Crumbs that a robot cleaner's roller throws backward must not escape behind its suction mouth, and this lip stops them there. Taking the floor and the mouth's rear edge as datum, the plastic guard round the mouth is 2.4 mm thick, from 5.1 to 7.5 mm above the floor, and its opening is 160.4 mm long with 3 mm corner radii; the roller's axis lies 17 mm ahead and 20 up, and its soft vanes reach 20.4 mm from that axis, where light contact is allowed. The lip passes over floors, rugs and 20 mm sills, wet at times, and must give way without marking them; we need 200,000 a year.

It has to close the gap to the floor and still fold over a sill, so it is a plain strip of EPDM rubber, which stands water and dirt. A flat strip needs no mould and is cut from 1 mm sheet on a steel-rule die.

The strip is 7 mm high. Its upper 2.4 mm is bonded to the mouth's rear edge, and 4.6 mm hangs free to bend. It ends 0.5 mm above the floor, so it stops crumbs without dragging on hard floors.

At 154.4 mm it ends 3 mm short of the mouth at each side. There the corner radii begin, and a flat strip would lift off.

At the guard's top the vanes come within 0.9 mm of the edge, so they brush the 1 mm strip by about 0.1. Both are soft, and a thinner strip would fold back too easily.

The part in FreeCAD (millimetres):

```python
"""Guard lip, drawn lying flat: x runs along the mouth, y is the height above the floor, and the face at z = 1 is bonded to the mouth's rear edge."""

import FreeCAD as App
import Part
from FreeCAD import Vector

TUNNEL_Z = 7.5
GUARD_MOUTH = (-75.2, 85.2, -17, 17)

x0, x1 = GUARD_MOUTH[0] + 3, GUARD_MOUTH[1] - 3
lip = Part.makeBox(x1 - x0, TUNNEL_Z - 0.5, 1, Vector(x0, 0.5, 0))

result = lip
Part.show(result)
```
